Needed: 1,500 a year of the body that feeds a flame ionization detector. A capillary column comes up from below. Hydrogen and make-up gas must join it under the jet, and air must arrive round the jet. Temperature is up to 350 °C.

Heights from the lower end:
- A 9 mm sealing disc is pressed on the end at 0 by an M10 x 0.75 nut.
- Heater block, 10.1 mm bore, from 53 to 78, held up by an M10 x 0.75 nut from 47 to 52.
- Mounting flange, 10.2 mm bore, from 79 to 80.5, brazed on.
- Jet: M5 thread from 83 to 88.5, then a hexagon 6 mm across flats that seats at 90.
- Collector housing: 26 mm across, screws on with M20 x 1 and seats at 95. Its side contact must end up above the air inlet.
- Three gas tubes, 1.6 mm outside, brazed in: hydrogen left, make-up right, air at the rear.

The jet's seat divides the gases, so the ports are placed from it. Hydrogen and make-up enter at 82.5 mm, just under the jet's foot, and can only leave through the jet. Air enters at 92 mm, above the seat, into a 12 mm chamber round the hexagon.

The column's passage is 4.2 mm all the way. That is also the tapping size for the jet's M5 thread, so one drill serves both. It is drilled from both ends, because 101 mm is deep for that diameter.

The part is turned from stainless 316 on a centre and passivated. A 55 mm long M10 x 0.75 thread takes both lower nuts. Above it the plain shank fits the heater block. The 26 mm body gives the housing a broad seat, with a relief below the M20 thread so that it screws right home.

Each port is a 1.65 mm socket, 3 mm deep, with a 1 mm hole beyond. They are drilled with the part screwed into a master thread, which lines the air port up with the housing's contact.

The model, in OpenSCAD:

```openscad
/* Detector base. */

$fn = 96;
eps = 0.01;

FLANGE_T = 1.5;
MOUNT = 79;  // height above the foot of the base

// Diameters, from the foot up
FOOT_D = 10;
FLANGE_D = 26;
RELIEF_D = 18.6;
TOP_D = 20;

// Heights at which the steps end
FLANGE_Z = 55 + 24 + FLANGE_T;
RELIEF_Z = FLANGE_Z + 16 - FLANGE_T;
THREAD_Z = RELIEF_Z + 1.8;
TOP_Z = THREAD_Z + 4.5;

FOOT_PITCH = 0.75;
TOP_PITCH = 1;

// Gas ports: [direction around the axis, height]
HYDROGEN = [180, MOUNT + 3.5];
AIR = [90, MOUNT + 13];
MAKEUP = [0, MOUNT + 3.5];
TUBE_D = 1.6;
SOCKET = 3;

// The chamfer on an end: down to the root where a thread starts.
function end_break(pitch) = max(0.2, 0.6 * pitch);

// A hole up from the origin, with a conical end if point is below 180.
module drill(d, depth, point = 180) {
    tip = point < 180 ? d / 2 / tan(point / 2) : 0;
    translate([0, 0, -eps])
        cylinder(d = d, h = depth + eps);
    if (tip > 0)
        rotate_extrude()
            polygon([[0, 0], [d / 2, 0], [d / 2, depth], [0, depth + tip]]);
}

// The steps revolved, with broken end edges.
module turned() {
    c0 = end_break(FOOT_PITCH);
    c1 = end_break(TOP_PITCH);
    rotate_extrude()
        polygon([
            [0, 0],
            [FOOT_D / 2 - c0, 0],
            [FOOT_D / 2, c0],
            [FOOT_D / 2, FLANGE_Z],
            [FLANGE_D / 2, FLANGE_Z],
            [FLANGE_D / 2, RELIEF_Z],
            [RELIEF_D / 2, RELIEF_Z],
            [RELIEF_D / 2, THREAD_Z],
            [TOP_D / 2, THREAD_Z],
            [TOP_D / 2, TOP_Z - c1],
            [TOP_D / 2 - c1, TOP_Z],
            [0, TOP_Z]
        ]);
}

// A socket for a gas tube, and its passage to the axis.
module side_port(port, radius) {
    rotate([0, 0, port[0]])
        translate([radius, 0, port[1]])
            rotate([0, -90, 0]) {
                drill(TUBE_D + 0.05, SOCKET);
                drill(1, radius - 0.5);
            }
}

difference() {
    turned();

    // Holes from below
    drill(4.2, 49, 140);

    // Holes from above
    translate([0, 0, TOP_Z])
        mirror([0, 0, 1]) {
            drill(12, 11.3);
            drill(4.2, 53.3, 140);
            drill(5, 19.5);
        }

    for (port = [HYDROGEN, AIR, MAKEUP])
        side_port(port, FLANGE_D / 2);
}
```
